A small echosounder transducer hangs face down from four M10 pillars in a flooded underwater body. Its polyurethane flange must not be crushed by the screws that come up from below. Design what goes between.

Taking the transducer's axis as datum: body 150 mm across; flange 204 across and 20 thick, with four 11 mm holes on a 178 circle, at 45° to the fore-and-aft line. The part slips over the body from below and bears on the flange's underside. Screw heads are 16 across. The pillars stand on the flange's top; they are 20 across, with a 1 mm chamfer at each end.

The transducer weighs 3.5 kg and sees 5 g, so about 170 N. Permanent salt water, one piece a year.

The 170 N is small; the point is to spread the screws' clamping force over soft plastic. Four bare screw heads would press on about 424 mm². A full ring presses on 14,160 mm², some 33 times as much.

One ring would do that for the underside only. On top, the same force goes into four pillar ends, 18 mm across inside their chamfers, which by themselves would bear on only about 638 mm² round the 11 mm holes, and could crush the flange there. So each transducer gets two of these rings: one under the flange, and one between flange and pillars. The pillars' designer is asked to make them 90 mm long instead of 100, which keeps the transducer at its height, and to use M10 x 55 screws in place of M10 x 45. These pass through 40 mm of rings and flange, and still reach 15 mm into the pillars. They are tightened to 2 N m only, with thread locker: that is about 1 kN each, or 0.3 MPa on average over each ring, and still far more than the 170 N. The two rings are alike, and the model below is of one.

The ring matches the flange at 204 mm outside and clears the body by 1 mm all round, with a 152 mm bore. The bolt circle then runs midway between the two edges: 7.5 mm of metal is left on each side of the 11 mm holes, and the 16 mm heads sit wholly on the ring.

It is stainless steel 316, 10 mm thick, for salt water. The shape is flat with plain holes, so the laser makes it in one cut. Tumbling breaks the edges that lie against the polyurethane, and the ring is passivated.

The model, in build123d:

```python
"""Small clamp ring: two to a transducer, one on each side of its flange."""

import math
from build123d import *

HIGH_D = 150
HIGH_FLANGE = (204, 20)
HIGH_PCD = 178
CLAMP_T = 10
CLEAR = {3: 3.2, 4: 4.5, 5: 5.5, 6: 6.6, 8: 9, 10: 11, 12: 13}


def sin(a):
    return math.sin(math.radians(a))


def cos(a):
    return math.cos(math.radians(a))


def polar(r, a, centre=(0, 0)):
    return (centre[0] + r * cos(a), centre[1] + r * sin(a))


def on_circle(d, angles, centre=(0, 0)):
    return [polar(d / 2, a, centre) for a in angles]


def holes(places, d):
    with Locations(*places):
        Circle(d / 2, mode=Mode.SUBTRACT)


HIGH_BOLTS = on_circle(HIGH_PCD, range(45, 360, 90))
d = HIGH_D
flange = HIGH_FLANGE
bolts = HIGH_BOLTS
hole = CLEAR[10]

with BuildPart() as p:
    with BuildSketch():
        Circle(flange[0] / 2)
        holes([(0, 0)], d + 2)
        holes(bolts, hole)
    extrude(amount=CLAMP_T)

result = p.part
```
